- This is the connector end of an aluminium case 82 wide and 28 high, top corners of radius 2.5. It alone holds the circuit board lengthwise.
- Datum: centre of the case's bottom edge, seen from outside; x right, z up. The machine's frame lies at z 0 and must not be touched.
- Case: floor and roof 1.3 thick; M2.5 screws at x ±38, z 3.5 and 24.5.
- Terminal header: 31.9 x 7.25, centred at x -18, underside at z 7.8, passing through.
- D plug: hood 17.7 x 9.2 outside, long side up, sides at 10°, centred at x 18, z 14.05. Its flange lies behind. Two 4-40 posts (2.84 stud, 4.75 hexagon), 12.5 either side of centre, clamp it here.
- Worst load: 97 N inward at the post nearer the header.
- Earth current passes from posts to case screws.
- Needed: 2,000 a year, without press tools.

Flat, full of openings and without a press tool: that means laser-cut sheet. I use 5052-H32, 1.21 mm thick, brushed and given a conductive passivation, since anodising would insulate the posts from the screws.

The screw holes are 2.9 mm, so the plate can shift 0.2 mm. Its lower edge starts at z 0.4 and therefore always clears the frame. The header has 0.4 mm around it and the D hood 0.9 mm. Post holes of 3.3 mm leave a web of about 1.3 mm beside the D opening.

The post load is the doubtful point. Taken as a lone strip, 6.8 mm wide net and spanning 25.4 mm between floor and roof, the metal there would see about 370 MPa, more than it can bear without yielding. The plate around it shares the load, so a push test has to decide.

The part in OpenSCAD (millimetres):

```openscad
// Front plate, drawn lying flat: y here is the brief's z, and the outer face is at z = PLATE_T.

$fn = 96;

WIDTH = 82;
HEIGHT = 28;
CORNER_R = 2.5;
SCREW_GRID = [76, 21];
PLATE_T = 1.21;
PLATE_HOLE = 2.9;
PLATE_FOOT_R = 0.5;
PLATE_LIFT = 0.4;  // more than the plates' play on their screws, so that the floor alone seats
BOARD_TOP = 7.8;
AXIS_H = 6.25;
AXIS_Z = BOARD_TOP + AXIS_H;
D_X = 18;
D_INSIDE = [16.92, 8.36];
D_R = 2.6;
D_SLOPE = 80;
D_SHEET = 0.4;
D_GAP = 0.9;
POST_PITCH = 25;
POST_HOLE = 3.3;
TERMINAL_X = -18;
HEADER_W = 31.9;
HEADER_H = 7.25;
HEADER_GAP = 0.4;

function row(count, pitch, middle = 0) =
    [for (i = [0 : count - 1]) middle + (i - (count - 1) / 2) * pitch];

SCREW_X = row(2, SCREW_GRID[0]);
SCREW_Z = row(2, SCREW_GRID[1], HEIGHT / 2);
SCREWS = [for (z = SCREW_Z, x = SCREW_X) [x, z]];

// The inside of the D plug's hood, grown all round; its long side is up.
module d_outline(grow) {
    width = D_INSIDE[0];
    height = D_INSIDE[1];
    top = width - 2 * D_R + 2 * D_R / tan(D_SLOPE / 2);
    bottom = top - 2 * height / tan(D_SLOPE);
    offset(r = D_R + grow)
        offset(delta = -D_R)
            polygon([
                [-bottom / 2, -height / 2],
                [bottom / 2, -height / 2],
                [top / 2, height / 2],
                [-top / 2, height / 2]
            ]);
}

module plate_blank() {
    difference() {
        hull()
            for (side = [-1, 1]) {
                translate([side * (WIDTH / 2 - CORNER_R), HEIGHT - CORNER_R])
                    circle(CORNER_R);
                translate([side * (WIDTH / 2 - PLATE_FOOT_R), PLATE_LIFT + PLATE_FOOT_R])
                    circle(PLATE_FOOT_R);
            }
        for (p = SCREWS)
            translate(p)
                circle(PLATE_HOLE / 2);
    }
}

module plate() {
    linear_extrude(PLATE_T)
        difference() {
            plate_blank();
            translate([TERMINAL_X, BOARD_TOP + HEADER_H / 2])
                offset(r = HEADER_GAP)
                    square([HEADER_W, HEADER_H], center = true);
            translate([D_X, AXIS_Z]) {
                d_outline(D_SHEET + D_GAP);
                for (x = row(2, POST_PITCH))
                    translate([x, 0])
                        circle(POST_HOLE / 2);
            }
        }
}

plate();
```
